To zero a robot's axis, a probe is screwed into a small guide on one link and feels for a notch on the next. On two axes of each robot the guide has to stand out over the joint. Design what holds it there.

Datum: the first of two M6 threads, 12 mm deep, in a flat machined pad.
- The second thread is 18 mm further toward the joint.
- The guide's axis is 80 mm from the first thread, in the same line and square to the pad.
- The guide has an M10 stud 12 mm long under a 20 mm shoulder, which seats on the side away from the pad.
- At its notch the next link lies 20 mm below the pad's plane; on one axis its corners pass 13 mm below it.
- On the other axis the pad is milled 3 mm deep into a round neck, 28 mm wide, from 12 mm behind the first thread. Between the neck and the guide a flange reaches to 1 mm below the pad's plane.

The fitter's hand may push with 20 N at the guide, and the reading must not move by more than 0.02 mm. Dust and spatter. We need 3,000 a year.

The reading depends on how little the bracket bends, so I start there. A flat bar of 24 x 12.7 mm, in 6061-T6, reaches 62 mm past its second screw. With 20 N at the guide it bends by 20 × 62³ / (3 × 70,000 × 4,100) = 0.006 mm, a third of what is allowed. Steel would be stiffer still, but heavier and slower to mill, and nothing asks for it.

The thickness also suits the guide: its 12 mm stud ends inside the 12.7 mm bar, so nothing sticks out toward the passing link. The bar's underside is flat from end to end, and clears the flange by 1 mm. The M10 thread goes right through.

Two counterbores, 6.7 mm deep, sink the heads of the M6 screws and leave 6 mm of metal under them. M6 x 16 screws then reach 10 mm into the pad. The bar is 102 mm long, 11 mm of it behind the first thread, with 8 mm corner radii, and is painted.

The part in CadQuery (millimetres):

```python
"""Gauge bracket."""

import cadquery as cq

CLEARANCE = {6: 6.6}
GAUGE_THREAD = 10

GAUGE_BRACKET, BRACKET_SCREWS, BRACKET_REACH = (102, 24, 12.7), [(x, 0) for x in (0, 18)], 80

result = (
    cq.Workplane("XY")
    .center(BRACKET_REACH / 2, 0)
    .box(*GAUGE_BRACKET, centered=(True, True, False))
    .edges("|Z")
    .fillet(8)
    .faces(">Z")
    .workplane(origin=(0, 0, 0))
    .pushPoints(BRACKET_SCREWS)
    .cboreHole(CLEARANCE[6], 11, 6.7)
    .pushPoints([(BRACKET_REACH, 0)])
    .hole(GAUGE_THREAD)
)
```
